We need the upper half of the push rod in a watch hand remover. It passes a finger's push from a knob down to a lower rod. Take its lower end face as zero.

Below, it screws onto an M2 stud 4.5 mm long. At 54 mm it takes the knob's stud, also M2 and 4.5 mm long. A spring, 3.8 mm outside and 2.6 mm inside, pushes on the lower face with up to 15 N.

The head round it has a 5.3 mm counterbore, from 2.8 mm below zero to 11.7 above. Under that is a 4.0 mm bore whose mouth flares to 4.4. The rod must stop on the counterbore's floor. It also rises 16.4 mm from rest.

The handle guides it in a 3.8 mm hole between 46.2 and 48.2 mm; up to 45.2 mm the handle leaves at least 6 mm. The rod is screwed home against the spring before the handle goes on. Yearly need: 5,000.

The rod needs two diameters. One that fits the 3.8 mm guide would drop straight through the 4.0 mm bore and never stop. So the shank is 3.5 mm, and the lower 23 mm is a 5 mm barrel that lands on the counterbore's floor and gives the spring a full seat.

The barrel stands 11.3 mm out of the head at rest, which is what the assembler grips to screw it down against the spring. After the full 16.4 mm rise its top is at 39.4 mm, still below the guide. A short cone joins it to the shank.

It is cut from drawn 5 mm free-cutting brass bar, so the barrel needs no turning; only the shank is turned down. Both ends are drilled 6.5 mm deep and tapped M2 for 5.2 mm, so the 4.5 mm studs seat on their shoulders and the tap has room to run out. Nickel plating finishes it.

The part in CadQuery (millimetres):

```python
"""Upper rod."""

import cadquery as cq

FUNNEL_L = 1
STUD_D = 2
ROD_D, ROD_L = 3.5, 54
BARREL_D, BARREL_L = 5, 23  # the rod's lower end: spring seat, opening stop, and grip for screwing it home
TAP_L, TAP_CORE, TAP_DEPTH = 5.2, 1.6, 6.5  # M2 in both ends
EDGE = 0.1

steps = [(0, 0), (0, BARREL_D), (BARREL_L, BARREL_D), (BARREL_L + FUNNEL_L, ROD_D), (ROD_L, ROD_D), (ROD_L, 0)]

rod = (
    cq.Workplane("XY")
    .polyline([(x, d / 2) for x, d in steps])
    .close()
    .revolve(360, (0, 0, 0), (1, 0, 0))
    .faces(">X")
    .edges()
    .chamfer(EDGE)
)

for end in ("<X", ">X"):
    rod = rod.faces(end).workplane().hole(TAP_CORE, TAP_DEPTH)
    rod = rod.faces(end).workplane().hole(STUD_D, TAP_L)

result = rod
```
